Fitters lie under a sink and tighten this nut by feel, with 2 to 4 N m, to clamp a faucet leg with up to 980 N. Its thread is in a brass bush that the nut must hold for good. From the nut's washer face as zero, the bush has a 24 mm sleeve up to +2 mm and a knurled collar, 32 mm across, from -3.5 to -2 mm. Two washers of 48 × 36 mm, 2 and 0.5 mm thick, lie on the face and need centring. Under the thinnest deck a centring ring hangs at +2 mm. Under the thickest, the shank ends at -11.5 mm, and a hose nut up to 30 mm over its corners must still get on to it, with as much thread as possible. The nut may sweep a 65 mm circle. The place is damp; 6,000 are made a year.

Wings and a wide flange in one piece point to a moulding, and glass-filled nylon, PA6-GF30, is stiff enough for the clamp. It is injected round the bush. The collar sits at the underside, so the thread's pull drives it up into the nylon, and its knurl takes the torque.

The dish is 47 mm across to back the washers and only 3.5 mm thick, which leaves 8 mm of shank for the hose under the thickest deck. A rim, 3 mm wide, stiffens its edge. A boss of 35.5 mm rises 1.2 mm and centres both washers, 0.8 mm short of the centring ring.

Two wings, 4 mm thick, reach 11.5 mm below the face and 56 mm across. The 34 mm between them admits the hose nut. At 4 N m each wing takes about 89 N; at its tip, 8 mm below the dish, that bends the root with 24 MPa. Roots are rounded by 0.8 mm, and walls have 1 degree of draft.

CAD program (FreeCAD, mm):

```python
"""Back nut. The face that carries the washers is z = 0; the mould parts at the underside of the dish."""

import math

import FreeCAD as App
import Part
from FreeCAD import Vector

WASHER_BORE = 36
BUSH_D = 24
KNURL_D, KNURL_H = 32, 1.5  # a knurled collar takes the torque, and carries the clamping load out toward the washers
DISH_D, DISH_T = 47, 3.5  # thin enough to leave 8 of thread for the hose under the thickest deck
RIM_H, RIM_T = 5, 3
BOSS_D, BOSS_H = WASHER_BORE - 0.5, 1.2  # centres both washers
WING_GAP, WING_SPAN, WING_T = 34, 56, 4  # the hose's nut goes between the wings, which stand out past the dish for grip
WING_H = 11.5  # under the thickest deck they end level with the shank, clear of a spanner on the hose's nut
DRAFT, CORNER_R, ROOT_R = 1, 1.2, 0.8

underside = Vector(0, 0, -DISH_T)


def inset(height):
    return abs(height) * math.tan(math.radians(DRAFT))


dish = Part.makeCone(DISH_D / 2, DISH_D / 2 - inset(DISH_T), DISH_T, underside)

rim_drop = RIM_H - DISH_T
rim_end = Vector(0, 0, -RIM_H)
rim_inner_r = DISH_D / 2 - RIM_T
rim = Part.makeCone(DISH_D / 2 - inset(rim_drop), DISH_D / 2, rim_drop, rim_end).cut(
    Part.makeCone(rim_inner_r + inset(rim_drop), rim_inner_r, rim_drop, rim_end)
)

wing_x = (WING_SPAN + WING_GAP) / 4


def wing_outline(x, height):
    dx = (WING_SPAN - WING_GAP) / 4 - CORNER_R
    dy = WING_T / 2 - CORNER_R
    z = height - DISH_T
    centres = [
        Vector(x + dx, dy, z),
        Vector(x - dx, dy, z),
        Vector(x - dx, -dy, z),
        Vector(x + dx, -dy, z),
    ]
    arcs = [
        Part.makeCircle(CORNER_R - inset(height), centre, Vector(0, 0, 1), 90 * i, 90 * (i + 1))
        for i, centre in enumerate(centres)
    ]
    edges = []
    for arc, following in zip(arcs, arcs[1:] + arcs[:1]):
        start = arc.valueAt(arc.LastParameter)
        end = following.valueAt(following.FirstParameter)
        edges += [arc, Part.makeLine(start, end)]
    return Part.Wire(edges)


def wing(x, height):
    return Part.makeLoft([wing_outline(x, 0), wing_outline(x, height)], True, True)


wings = [
    wing(x, height)
    for height in (DISH_T - WING_H, DISH_T - ROOT_R)
    for x in (-wing_x, wing_x)
]

nut = dish.fuse([rim] + wings)

wing_ends = [f for f in nut.Faces if f.CenterOfMass.z < -WING_H + 0.01]
nut = nut.makeFillet(ROOT_R, [e for f in wing_ends for e in f.Edges])

floor = min(nut.Faces, key=lambda f: f.CenterOfMass.distanceToPoint(underside))
nut = nut.makeFillet(ROOT_R, floor.Edges)  # roots of rim and wings

boss = Part.makeCone(BOSS_D / 2, BOSS_D / 2 - inset(BOSS_H), BOSS_H)

# the bush's place
bush = Part.makeCylinder(BUSH_D / 2, DISH_T + BOSS_H, underside).fuse(
    Part.makeCylinder(KNURL_D / 2, KNURL_H, underside)
)

result = nut.fuse(boss).cut(bush)
Part.show(result)
```
